Needed: the upright that ties the lower and upper side rails of a small tracked robot together at a rear corner. Heights count from the lower rail's top face, sideways sizes from the post's axis.

1. The upper rail's underside lies at 140 mm. Both rails are 30 mm wide.
2. Each rail has an 8.5 mm hole on the post's axis. An M8 screw comes through it and stands out 19 mm toward the post.
3. A sheet cover lies against the outer side, 15 mm from the axis, with 6.6 mm holes at heights of 25 and 115 mm.
4. A moving rubber track passes 20 mm inboard of the axis.
5. People lift the 100 kg machine by its upper rails. If two posts take it all, each is pulled with 490 N.
6. Outdoor use; 20 posts a year.

The screws arrive along the axis, so the post needs a thread in each end and a face for the cover. Slotted 30 x 30 mm profile in 6063-T6 offers both. Its core hole of 6.8 mm is the tapping size for M8, and the slot in its outer face takes the cover's two M6 nuts without drilling.

I saw it to 140 mm and tap both ends 22 mm deep, 3 mm more than the screws reach. The pull of 490 N is small for 19 mm of M8 thread: about 490 / (π x 7 x 19 / 2) = 2.3 MPa in shear.

The section matches the rails' width, and its inner face stays 5 mm from the track. The saw cuts must be square, since they set the frame's corner. Their edges are broken by 0.3 mm.

The model, in CadQuery:

```python
"""Rear post, lying along x with its middle at the origin. +x is up and +z outward; the lower rail's top face lies at x = -70."""

import cadquery as cq

EDGE_BREAK = 0.3  # brushed onto the sawn edges
BAR = 30
SLOT_W, SLOT_LIP, SLOT_ROOM, SLOT_DEPTH, SLOT_WALL, SLOT_FLOOR = 8.2, 2.1, 16.5, 9, 3, 8.7
BAR_CORE, BAR_CORNER = 6.8, 2  # the radii of the section are flats
BAR_TAP = 22
LOWER_Z, UPPER_Z = 165, 335  # rail centres
POST_L = UPPER_Z - LOWER_Z - BAR


def bar_outline():
    """Corners of the profile's section, counter-clockwise."""
    h, lip = BAR / 2, BAR / 2 - SLOT_LIP
    slot = [(h, SLOT_W / 2), (lip, SLOT_W / 2), (lip, SLOT_ROOM / 2), (lip - SLOT_WALL, SLOT_ROOM / 2), (h - SLOT_DEPTH, SLOT_FLOOR / 2)]
    quarter = [*slot[::-1], (h, h - BAR_CORNER / 2), (h - BAR_CORNER / 2, h), *[(y, x) for x, y in slot]]
    return [(x * c - y * s, x * s + y * c) for c, s in ((1, 0), (0, 1), (-1, 0), (0, -1)) for x, y in quarter]


bar = (
    cq.Workplane("YZ")
    .workplane(offset=-POST_L / 2)
    .polyline(bar_outline())
    .close()
    .moveTo(0, 0)
    .circle(BAR_CORE / 2)
    .extrude(POST_L)
    .faces("<X or >X")
    .edges()
    .chamfer(EDGE_BREAK)
)
for end in ("<X", ">X"):
    bar = bar.faces(end).workplane(origin=(0, 0, 0)).hole(8, BAR_TAP)

result = bar
```
